In a small all-metal vacuum valve this part is both the moving seal against the seat and the wall between gas and outside air. Heights are from the ledge that carries its rim.

- The ledge runs from 16 mm diameter out to an 18 mm pocket. A bonnet clamps the rim from above between 16 and 17.3 mm.
- The seat, a ring 5.8 mm outside and 4 mm inside, is at height 0.
- Above is a steel button, 13.9 mm across, crowned to 100 mm radius. Its lowest point is at 0.5 mm when open and 0.125 mm when shut. It pushes with 400 N but can't pull.
- The diaphragm must lift by itself against 1 bar of air above and vacuum below.
- Leak to outside under 1e-8 mbar·l/s.
- Ammonia and hydrogen chloride at about 1 mbar; baked at 150 °C with the valve open.
- 200 a year.

Because the button can't pull, the diaphragm has to be its own return spring. It is a shallow dome, 0.45 mm high over a 16 mm span. With its thickness the top would stand at 0.6 mm, but the open button holds it at 0.5 mm. That 0.1 mm of preload keeps it against the button as it rises. Air presses on it with 0.1 × 201 = 20 N; flattening it is estimated to take 90 N, still to be tested.

The strip is 0.15 mm thick. The button comes down to 0.125 mm, so the seat is reached just before the stroke ends. Shut, the metal works at an estimated 1030 MPa, which calls for hard-rolled 301. Thicker strip would add bending strain to that.

The rim is flat out to 17.7 mm, which locates it in the 18 mm pocket and gives the bonnet a plain ring to seal on.

A laser-cut round is pressed past its yield in a small die, struck again to size and trimmed. The rims are then ground.

The part in build123d (millimetres):

```python
"""Diaphragm. A dome, drawn free, that springs back against vacuum; the button presses it on the seat"""

from build123d import *

CAVITY_D = 16
DIAPHRAGM_D = 17.7
DIAPHRAGM_T = 0.15
DOME = 0.45
diameter = DIAPHRAGM_D
dome = DOME

span, rim = CAVITY_D / 2, diameter / 2
with BuildPart() as diaphragm:
    with BuildSketch(Plane.XZ):
        with BuildLine():
            for z in (0, DIAPHRAGM_T):
                TangentArc((0, z + dome), (span, z), tangent=(1, 0))
            Polyline((span, 0), (rim, 0), (rim, DIAPHRAGM_T), (span, DIAPHRAGM_T))
            Line((0, dome), (0, dome + DIAPHRAGM_T))
        make_face()
    revolve(axis=Axis.Z)

result = diaphragm.part
```
